Guests lock a lamp's sliding pole with a small plastic lever. This part is the lever's metal core and thrust screw. Distances are from the pole's axis.

- It runs in an M6 × 1 thread between 8 and 15.5 mm.
- Locked, its tip presses on a brass ring at 7.45 mm. Half a turn must free the ring.
- The lever is nylon, moulded round the outer end. Its hub is 11 mm across and reaches from 17.95 to 28.95 mm; the metal must end inside it.
- The lever must neither turn on the metal nor pull off it.
- Torque is 0.6 N m in use and 1.5 N m from a hard thumb.
- The short length visible between collar and lever should look dark.
- Quantity: 1,500 a year.

Half a turn of M6 × 1 moves the tip 0.5 mm, enough to free the ring. The stud is 18 mm long: 10.5 mm from the tip to the hub's face, and 7.5 mm inside the nylon.

Two jobs in the plastic get two features. Flats 3 mm apart over the last 4.5 mm take the torque. A groove next to them, 2 mm wide and 0.7 mm deep, fills with nylon and stops the lever pulling off. The flats are the weakest section: 1.5 N m gives about 130 MPa of shear there, which free-cutting steel carries.

Both ends have a 0.7 mm chamfer. At the tip it starts the thread and leaves a 4.6 mm flat to press on the ring. The stud is grooved and threaded on bright bar, milled for the flats, tumbled and blackened.

The model, in CadQuery:

```python
"""Clamp stud. Its tip is at z = 0; the groove holds it in the lever, and the two flats take the torque."""

import cadquery as cq

RELIEF_W = 2
RELIEF_DEPTH = 0.7
SCREW_D = 6
SCREW_L = 18
TANG_T = 3
TANG_L = 4.5

stud = cq.Workplane("XY").circle(SCREW_D / 2).extrude(SCREW_L).edges("%CIRCLE").chamfer(RELIEF_DEPTH)

relief = (
    cq.Workplane("XY")
    .workplane(offset=SCREW_L - TANG_L - RELIEF_W)
    .circle(SCREW_D / 2)
    .circle(SCREW_D / 2 - RELIEF_DEPTH)
    .extrude(RELIEF_W)
)

flats = (
    cq.Workplane("XY")
    .workplane(offset=SCREW_L)
    .pushPoints([(0, side * (TANG_T + SCREW_D) / 2) for side in (1, -1)])
    .rect(SCREW_D, SCREW_D)
    .extrude(-TANG_L)
)

result = stud.cut(relief).cut(flats)
```
